The piece joins the turning side of a small robot joint to the next link. Distances count from the floor of that link's recess.

- Recess: Ø65 H8, 6 mm deep. Ten M3 hexagon screws with Ø6 washers stand in it on a 56 mm circle, every 30° except at 0° and 180°. The link must go on and off without removing them.
- An M3 screw comes in radially at 0°, 3 mm up, to fix the angle.
- A spanner needs the space from 7 to 11 mm.
- Once the screws are tight, a slit plastic ring closes that space. Its Ø66 bore sits on a rim of this piece, from 6.2 to 7 mm.
- A lip seal for Ø40 runs at 12 to 16 mm.
- The bearing's inner ring starts at 18 mm: eight M3 threads on a 33 mm circle, and a Ø25 bore with screw heads 2.5 mm inside.
- In the middle, a tube holder Ø24 × 2.5 with a Ø11 hub, six M2 screws on 17.5 mm, at least 0.5 mm off the floor.
- Peak 36 N m in twist, 54 N m in tilt. Yearly need: 2,400.

Keyholes answer the standing screws: each has a Ø6.8 eye for the head and a 3.4 mm slot, 12° long, into which a twist brings the shank. The washer bridges the slot.

The flange is turned from 6061-T6, the keyholes are milled, and a hard anodised skin protects the seal's track. Its spigot is Ø64.96 and the keyhole disc 7 mm thick; the disc's last 0.8 mm is the Ø66 rim for the slit ring. The face is relieved by 0.5 mm inside Ø45, so that only the ring of keyholes bears.

A plain Ø40 neck leaves room for the spanner and carries the seal. Eight M3 × 16 screws run through it to the bearing: in tilt the worst takes 4 × 54 / (8 × 0.033) = 818 N. Their counterbores stop 0.5 mm before the neck begins, where they would leave only 0.5 mm of wall.

A 2 mm pilot enters the bearing, short of the screw heads at 2.5 mm. The tube holder's seat is 3 mm deep, which brings it level with the relieved face.

The model, in CadQuery:

```python
"""Output flange 14. Its z counts from the face round the link's recess; the recess's floor lies at z = -6."""

import math
import cadquery as cq

PITCH = {2: 0.4, 2.5: 0.45, 3: 0.5, 4: 0.7, 5: 0.8, 6: 1, 8: 1.25}
CLEARANCE = {2: 2.4, 2.5: 2.9, 3: 3.4, 4: 4.5, 5: 5.5, 6: 6.6, 8: 9, 10: 11}
COUNTERBORE = {2.5: 5, 3: 6, 4: 8, 5: 9.5, 6: 11}
SUNK_BELOW = 0.1  # a countersunk head under its face
SLIP = 0.04  # off a spigot's diameter
LEAD_IN = 0.4
LIP = 1  # a keyhole flange stands so far out of its port
LIP_GAP = 0.2
SPIGOT_LEAD_IN = 0.6
TWIST = 12  # from a keyhole's eye to its seat
LOCATING_SCREW = (3, 8)
SPOT_FACE = (6.4, 0.4)  # under the locating screw: across, deep
FACE_RELIEF = 0.5  # of an output flange, inside its ring of keyholes

# A port's recess and the keyhole flange in it. Origin on the port's face, z out of the port, x to the locating screw.
D = 70
SPIGOT = 65
DEPTH = 6
PCD = 56
PLACES = 12  # round the circle; the two on the x axis have no screw
SCREW = (3, 12)
EYE = 6.8  # lets the screw's head through
NECK = 40  # behind the flange, clear of the spanner's jaws
BAND = 1  # thickness of band and sliding ring
ANGLES = [360 * k / PLACES for k in range(PLACES) if 2 * k % PLACES]
RIM = D / 2 - 2 * BAND  # radius of the flange's rim, on which the sliding ring sits

PILOT = 2  # the output flange in its bearing
TUBE_FLANGE = 2.5
TUBE_SEAT = FACE_RELIEF + TUBE_FLANGE  # that flange lies level with the relieved face, clear of the next port's inner ring
TUBE_HUB = (1.5, 10, 0.03)  # of that flange: wall, long, tight on the tube by

TUBE = (8, 1.25)  # across, wall
TUBE_PLATE = (24, 17.5, 6)  # across, screw circle, screws
TUBE_SCREW = (2, 6)

OUT = 53.5  # to the face of the port that the output goes into
NOSE = 44.5  # to the housing's front edge
RING = (4, 3, 1)  # front ring: wide, spigot, O-ring's cord
SEAL = (40, 47, 4)  # of the output: shaft, outside, wide
HUB = (33, 8, 25)  # output flange: screw circle, screws, pilot
HUB_SCREW = (3, 16)
BACK = OUT - NOSE + RING[1]
HUB_ENGAGED = 1.5 * HUB_SCREW[0]
HUB_SUNK = BACK + DEPTH - HUB_SCREW[1] + HUB_ENGAGED


def slope(degrees):
    return math.tan(math.radians(degrees))


def polar(r, angle):
    return (r * math.cos(math.radians(angle)), r * math.sin(math.radians(angle)))


def section(*corners):
    """Half section of a round piece, from corners (r, z) or (r, z, chamfer)."""
    points = []
    for k, (r, z, *edge) in enumerate(corners):
        here = cq.Vector(r, z)
        if edge:
            for n in (k - 1, k + 1):
                there = cq.Vector(*corners[n % len(corners)][:2])
                points.append(here + (there - here).normalized() * edge[0])
        else:
            points.append(here)
    return cq.Workplane("XZ").polyline(points).close()


def thread_depth(m, engaged):
    return round(engaged + 1.5 * PITCH[m] + 0.1, 1)


def drill_depth(m, engaged):
    return round(thread_depth(m, engaged) + 1.5 * PITCH[m] + 0.1, 1)


def tap_hole(m, engaged):
    core, thread, drill = (m - PITCH[m]) / 2, thread_depth(m, engaged), drill_depth(m, engaged)
    return section(
        (0, 0), (m / 2, 0), (m / 2, -thread), (core, -thread), (core, -drill), (0, -drill - core * slope(20))
    ).revolve(360, (0, 0), (0, 1))


def keyhole():
    r, w = PCD / 2, CLEARANCE[SCREW[0]] / 2
    face = cq.Workplane("XY", origin=(0, 0, -DEPTH))
    slot = (
        face.moveTo(r + w, 0)
        .threePointArc((r, -w), (r - w, 0))
        .threePointArc(polar(r - w, TWIST / 2), polar(r - w, TWIST))
        .lineTo(*polar(r + w, TWIST))
        .threePointArc(polar(r + w, TWIST / 2), (r + w, 0))
        .close()
        .extrude(DEPTH + LIP)
    )
    eye = face.moveTo(*polar(r, TWIST)).circle(EYE / 2).extrude(DEPTH + LIP)
    return slot.union(eye)


spigot, pilot = (SPIGOT - SLIP) / 2, (HUB[2] - SLIP) / 2
bore = (TUBE[0] + 2 * TUBE_HUB[0] + 0.5) / 2
recess, relief = TUBE_PLATE[0] / 2, round(PCD - EYE - 4) / 2

flange = section(
    (relief, -DEPTH),
    (spigot, -DEPTH, SPIGOT_LEAD_IN),
    (spigot, LIP_GAP),
    (RIM, LIP_GAP),
    (RIM, LIP),
    (NECK / 2, LIP),
    (SEAL[0] / 2, BACK, LEAD_IN),
    (pilot, BACK),
    (pilot, BACK + PILOT, LEAD_IN),
    (bore, BACK + PILOT),
    (bore, TUBE_SEAT - DEPTH, 0.5),
    (recess, TUBE_SEAT - DEPTH),
    (recess, FACE_RELIEF - DEPTH, LEAD_IN),
    (relief, FACE_RELIEF - DEPTH),
).revolve(360, (0, 0), (0, 1))

# Keyholes and locating screw
hole = keyhole()
for angle in ANGLES:
    flange = flange.cut(hole.rotate((0, 0, 0), (0, 0, 1), angle))

locating_engaged = LOCATING_SCREW[1] + SPOT_FACE[1] - (D - SPIGOT) / 2
flange = flange.cut(
    tap_hole(LOCATING_SCREW[0], locating_engaged)
    .rotate((0, 0, 0), (0, 1, 0), 90)
    .translate((SPIGOT / 2, 0, -DEPTH / 2))
)

# Screws into the output bearing
screws = cq.Workplane("XY", origin=(0, 0, -DEPTH)).polarArray(HUB[0] / 2, 0, 360, HUB[1])
flange = flange.cut(screws.circle(CLEARANCE[HUB_SCREW[0]] / 2).extrude(BACK + DEPTH))
flange = flange.cut(screws.circle(COUNTERBORE[HUB_SCREW[0]] / 2).extrude(HUB_SUNK))

# Screws of the wire tube's flange
tube_screw_engaged = TUBE_SCREW[1] + SUNK_BELOW - TUBE_FLANGE
hole = (
    tap_hole(TUBE_SCREW[0], tube_screw_engaged)
    .rotate((0, 0, 0), (1, 0, 0), 180)
    .translate((TUBE_PLATE[1] / 2, 0, TUBE_SEAT - DEPTH))
)
for k in range(TUBE_PLATE[2]):
    flange = flange.cut(hole.rotate((0, 0, 0), (0, 0, 1), 360 * k / TUBE_PLATE[2]))

result = flange
```
